A spraying drone carries a drum-shaped radar under a cross tube between its rear legs. This part holds the radar's left end and keeps it from swinging.

- Cross tube: 18 mm outside, plain, horizontal; the part can slide on from its end.
- Radar axis: parallel to the tube, 92 mm below it and 14 mm behind it.
- Radar end face: square to the axis, with two M4 threads 10 mm deep, 42 mm above the radar axis and 12 mm to either side of it.
- A 70 mm round boss stands out of that face on the radar axis. Inboard of the face the drum is 108 mm across.
- Radar mass 0.43 kg. Take 5 g in a hard landing, and let this end hold the whole swinging torque, 2 N·m.
- The angle must be adjustable at assembly.
- Spray chemicals and daily washing.
- 40,000 a year.

The joint has to grip a plain tube at any angle, so I use a slit collar with a flat blade below it, moulded in one piece of glass-filled nylon.

The collar is 23 mm long, which gives room for two M3 pinch screws 11 mm apart, 17 mm above the tube's axis. With 500 N in each, friction holds about 0.2 x 2 x 1,000 N x 9 mm = 3.6 N·m against the 2 N·m asked. The slit is 1.6 mm wide at the inboard end and 2.0 mm at the outer end.

The blade is 4 mm thick and lies flat on the radar's face. A 74 mm arc cut in its lower edge clears the boss by 2 mm and leaves about 4.5 mm of material under the two 4.4 mm screw holes.

The mould opens along the tube, with draft both ways from the middle on the outside and in the bore. The slit drafts one way over its whole length; the arc and the two screw holes, only 4 mm deep, are straight. Only the pinch holes run across the pull, so they are drilled afterwards in a jig.

The part in build123d (millimetres):

```python
"""Wide radar hanger. The origin is on the cross tube's axis, in the middle of the blade's thickness: x to the rear, y up, z along the tube to the left, away from the radar."""

from collections import namedtuple
from build123d import *

ADD = Mode.ADD
CUT = Mode.SUBTRACT
X = Vector(1, 0, 0)
HERE = Location()
BOTH = (1, -1)
PITCH = {3: 0.5, 4: 0.7, 5: 0.8, 6: 1, 8: 1.25, 10: 1, 18: 1}
Hole = namedtuple("Hole", "at along d depth kind blind", defaults=("drill", False))


def aim(at, way):
    """A frame at a point, with its z along a direction."""
    return Plane(Vector(at), z_dir=way).location


CROSS_D = 18
REAR_RADAR_AT = (14, -92)
HANGER_THICK = 12
HANGER_PINCH = 17
HANGER_PINCHES = {"Wide radar hanger": (-5.5, 5.5), "Radar hanger": (0,)}


def outline(*corners):
    """A sketch through corners (x, y) or (x, y, radius)."""
    with BuildSketch() as sketch:
        area = sum(a[0] * b[1] - a[1] * b[0] for a, b in zip(corners, corners[1:] + corners[:1]))
        Polygon(*[c[:2] for c in corners[::1 if area > 0 else -1]], align=None)
        for x, y, radius in (c for c in corners if len(c) > 2 and c[2]):
            fillet(sketch.vertices().sort_by_distance((x, y, 0))[0], radius)
    return sketch.face()


def oblong(x0, x1, y0, y1, radius=0):
    return outline((x0, y0, radius), (x1, y0, radius), (x1, y1, radius), (x0, y1, radius))


def disc(d, x=0, y=0):
    with BuildSketch() as sketch, Locations((x, y)):
        Circle(d / 2)
    return sketch.face()


def lift(point, axis, level):
    """A sketch point at a level along an axis. Sketches read (y, z) along x, (x, z) along y and (x, y) along z."""
    a, b = point
    return Vector({"x": (level, a, b), "y": (a, level, b), "z": (a, b, level)}[axis])


def prism(sketch, start, stop, taper=0, axis="z"):
    """A sketch extruded from start to stop, narrowing by its draft as it goes."""
    plane = {"x": Plane.YZ.offset(start), "y": Plane.XZ.offset(-start), "z": Plane.XY.offset(start)}[axis]
    way = lift((0, 0), axis, stop - start)
    solid = Solid.extrude(plane.location * sketch, way)
    if taper:
        sides = [f for f in solid.faces() if abs(f.normal_at().dot(way.normalized())) < 0.01]
        solid = solid.draft(sides, Plane(plane.origin, z_dir=way), taper)
    return solid


def pad(sketch, start, stop, taper=0, axis="z", mode=ADD, at=(HERE,)):
    solid = prism(sketch, start, stop, taper, axis)
    add([place * solid for place in at], mode=mode)


def pad_both(sketch, half, taper, axis="z", mode=ADD, middle=0):
    """An extrusion to both sides of a parting plane, drafted away from it."""
    first, second = (prism(sketch, middle, middle + way * half, taper, axis) for way in BOTH)
    add(first + second, mode=mode)


def pegs(d, start, stop, spots=((0, 0),), taper=0, axis="z", mode=ADD):
    """Round bosses, or cored holes, of diameter d at their start."""
    pad(disc(d), start, stop, taper, axis, mode, [Pos(lift(s, axis, 0)) for s in spots])


def drill(holes):
    """Drilled, reamed and tapped holes. A blind one ends in the drill's point, three pitches under its thread."""
    tools = []
    for hole in holes:
        r = hole.d / 2
        profile = [(0, 0), (r, 0), (r, hole.depth), (0, hole.depth + 0.6 * r * hole.blind)]
        if hole.blind and hole.kind == "tap":
            core, floor = r - PITCH[hole.d] / 2, hole.depth + 3 * PITCH[hole.d]
            profile[3:] = [(core, hole.depth), (core, floor), (0, floor + 0.6 * core)]
        tools.append(aim(hole.at, hole.along) * Solid.revolve(Plane.XZ.location * outline(*profile), 360, Axis.Z))
    add(tools, mode=CUT)


HANGER_SCREWS = [(REAR_RADAR_AT[0] + x, REAR_RADAR_AT[1] + 42) for x in (-12, 12)]


def hanger_holes(name):
    return [Hole((6, HANGER_PINCH, z), -X, 3.2, 12) for z in HANGER_PINCHES[name]]


name = "Wide radar hanger"
cast = False

(x, y), half = REAR_RADAR_AT, HANGER_THICK / 2 + HANGER_PINCHES[name][-1]
with BuildPart() as hanger:
    pad_both(disc(CROSS_D + 8), half, 1)
    pad_both(oblong(-5.5, 5.5, 8, HANGER_PINCH + 5, 2), half, 0.5)
    pad_both(outline((-11, 0), (x - 22, y + 46, 8), (x - 20, y + 30), (x + 20, y + 30), (x + 24, y + 46, 8), (11, 0)), 2, 1)
    pegs(74, -half, half, [REAR_RADAR_AT], mode=CUT)
    pad_both(disc(CROSS_D), half, -0.55, mode=CUT)
    pad(oblong(-0.8, 0.8, 0, HANGER_PINCH + 7), -half, half, -0.5, mode=CUT)
    pegs(4.4, -half, half, HANGER_SCREWS, mode=CUT)
    if not cast:
        drill(hanger_holes(name))

result = hanger.part
```
